When a pipette's plunger is pressed, this rod passes the motion down through the hollow neck to the bar that carries the pistons. Heights are from the bar's top face, plunger up.

- Bar: M4.5 × 0.75 through thread, 10 mm deep, countersunk to 5.2 mm. It lies out of sight in the closed head; the rod is fitted from above and tightened with a hand tool.
- Plunger: a round tip, 1.6 mm flat widening to 3.1 mm, rests on the rod at 56.8 mm and can turn on it.
- Return spring: 8.4 mm outside, 0.7 mm wire, round the rod from 7.5 to 54.8 mm; lifts it with 6.7 to 8.3 N.
- Passages: a 6.8 mm hole at 5.5 to 7.5 mm; above the spring, a bore of at least 9.8 mm.
- Below the bar's top face, 15 mm is free at the end of the stroke.
- Stroke 12 mm; push up to 35 N if the pistons jam.
- Steam at 121 °C for 20 minutes.
- Quantity: 5,000 a year.

The hard part is finding a small thread at the bottom of a closed head. A pointed pilot, 3.5 mm across and tapering to 1.6 mm, runs 4 mm ahead of the thread. It slips inside the bar's thread, about 3.7 mm at its crests, and centres the rod before the threads meet.

The shank is 6.2 mm, which clears the spring by 0.4 mm and the hole by 0.3 mm a side. Its shoulder sits on the bar and takes the push, 35 / 9 = 4 MPa, so the push stays off the thread.

Long pockets on two sides leave a 2 mm web, so that the moulding has no thick core. As a column it still bears about π² × 3,200 × 27 / 56.8² = 260 N.

The 9 mm head covers the spring's end. A hexagon socket, 5.1 mm across flats and 2.5 mm deep, takes a 5 mm key; afterwards the plunger's tip stands on its floor.

PEI keeps its stiffness at 121 °C with the spring pressing on the head. The rod is moulded, parted along its length.

The model, in CadQuery:

```python
"""Pushrod. Its pointed pilot finds the pushbar's thread inside the closed head."""

import math

import cadquery as cq

DRAFT = 0.6
STROKE = 10
BLOW_OUT = 2
STOP_H = 10
FOOT_LENGTH = 33
FOOT_T = 2
RETAINER_H = 5
PILOT_H = 4.2
LIP_T = 1.6
FLANGE_T = 2.5
PUSHROD_D = 4.5
PUSHROD_THREAD = 9
PUSHROD_HEAD_T = 2
SOCKET_H = 2.5
COUPLING_Z = 146.5
PUSHBAR_Z = 94
FLANGE_Z = COUPLING_Z + LIP_T
CHASSIS_Z = FLANGE_Z + FLANGE_T
RETAINER_Z = CHASSIS_Z + PILOT_H
SEAT_Z = RETAINER_Z + RETAINER_H
NUT_Z = SEAT_Z + BLOW_OUT + STOP_H
FOOT_Z = NUT_Z + STROKE + FOOT_T - FOOT_LENGTH


def turned(*points):
    """A round solid from its half section, as (diameter, height)."""
    return (
        cq.Workplane("XZ")
        .polyline([(d / 2, z) for d, z in points])
        .close()
        .revolve(360, (0, 0, 0), (0, 1, 0))
    )


def plate(x0, x1, y0, y1, radius):
    """A rectangle with rounded corners."""
    return (
        cq.Sketch()
        .push([((x0 + x1) / 2, (y0 + y1) / 2)])
        .rect(x1 - x0, y1 - y0)
        .reset()
        .vertices()
        .fillet(radius)
        .reset()
    )


floor, pilot = FOOT_Z - PUSHBAR_Z, -PUSHROD_THREAD - 4
rod = turned((0, pilot), (1.6, pilot), (3.5, pilot + 1.5), (3.5, -PUSHROD_THREAD - 0.5), (PUSHROD_D, -PUSHROD_THREAD), (PUSHROD_D, 0),
             (6.2, 0), (6.2, floor - PUSHROD_HEAD_T), (9, floor - PUSHROD_HEAD_T), (9, floor + SOCKET_H), (0, floor + SOCKET_H))

for side in (-1, 1):
    pocket = (
        cq.Workplane("XZ")
        .workplane(offset=side * 3.2)
        .placeSketch(plate(-1.3, 1.3, 2, floor - PUSHROD_HEAD_T - 2, 0.5))
        .extrude(-side * 2.2, taper=2)
    )
    rod = rod.cut(pocket)

socket = (
    cq.Workplane("XY")
    .workplane(offset=floor + SOCKET_H)
    .polygon(6, 5.1 / math.cos(math.pi / 6))
    .extrude(-SOCKET_H, taper=DRAFT)
)
rod = rod.cut(socket)

result = rod
```
